- This part closes the gap where a square connection leaves the underside of a round gauge case, and ties the two together.
- Case: a horizontal cylinder of 100 mm outside diameter in 1 mm stainless sheet. Its opening is 22.2 mm across and runs from 11.05 mm in front of the connection's axis to 13.95 mm behind it.
- Connection: vertical, 22 mm square with 0.5 mm corners, stainless.
- A spanner needs the flats free from 55 mm below the case's axis downwards.
- Loads: hose jets from outside; about 0.5 bar from inside if the gauge bursts.
- Outdoors, -40 to +60 °C, dust-tight.
- 40,000 a year.

Two very different outlines have to be sealed: a square post and a cylinder. A welded sheet cup in 304, 0.8 mm thick, joins them without a rubber seal.

The flange, 48 mm across the case and 30 mm along it, is struck to the case's 50 mm radius so that it lies flat for welding. It reaches 15 mm behind the connection's axis and so covers the opening by 1.05 mm at its tightest edge. In the middle the sheet is drawn down to a flat floor, 53 mm below the case's axis. The seam round the square therefore lies in one plane, and the spanner's space stays free.

The hole is 22.1 mm square, an easy slide over the post with a gap small enough to weld. In a burst, 0.5 bar on the whole 48 × 30 mm is only 72 N. The low cup with rounded corners is blanked, drawn and pierced.

The model, in build123d:

```python
"""Collar."""

from build123d import *

CASE_R = 50
SOCKET_PLAY = 0.1
CENTRE_H = 88
FLATS = 22
BAR_EDGE_R = 0.5
COLLAR_T, COLLAR_FLANGE, COLLAR_CORNER_R = 0.8, (48, 30), 3
COLLAR_FLOOR, COLLAR_FLOOR_DROP = (26, 24.6), 53
COLLAR_MOUTH, COLLAR_MOUTH_DROP = (46, 27), 44


def collar_form(inset):
    """The collar's outside (inset 0) or inside (inset COLLAR_T) as a solid: a boss under the case's round."""
    slope = (COLLAR_MOUTH[0] - COLLAR_FLOOR[0]) / 2 / (COLLAR_FLOOR_DROP - COLLAR_MOUTH_DROP)
    narrower = 2 * inset * ((1 + slope**2) ** 0.5 - slope)
    with BuildPart() as form:
        for (width, length), drop in ((COLLAR_FLOOR, COLLAR_FLOOR_DROP), (COLLAR_MOUTH, COLLAR_MOUTH_DROP)):
            with BuildSketch(Plane.XY.offset(inset - drop)):
                RectangleRounded(width - narrower, length - 2 * inset, COLLAR_CORNER_R - inset)
        loft(ruled=True)
        fillet(form.edges().group_by(Axis.Z)[0], 2 * COLLAR_T - inset)
        Cylinder(CASE_R + COLLAR_T - inset, 2 * COLLAR_FLANGE[1], rotation=(90, 0, 0))
        fillet(form.edges(Select.NEW), COLLAR_T + inset)
    return form.part


with BuildPart() as collar:
    add(collar_form(0))
    add(collar_form(COLLAR_T), mode=Mode.SUBTRACT)
    with BuildSketch():
        RectangleRounded(*COLLAR_FLANGE, COLLAR_CORNER_R / 2)
        RectangleRounded(FLATS + SOCKET_PLAY, FLATS + SOCKET_PLAY, BAR_EDGE_R, mode=Mode.SUBTRACT)
    extrude(amount=-CENTRE_H, mode=Mode.INTERSECT)

result = collar.part
```
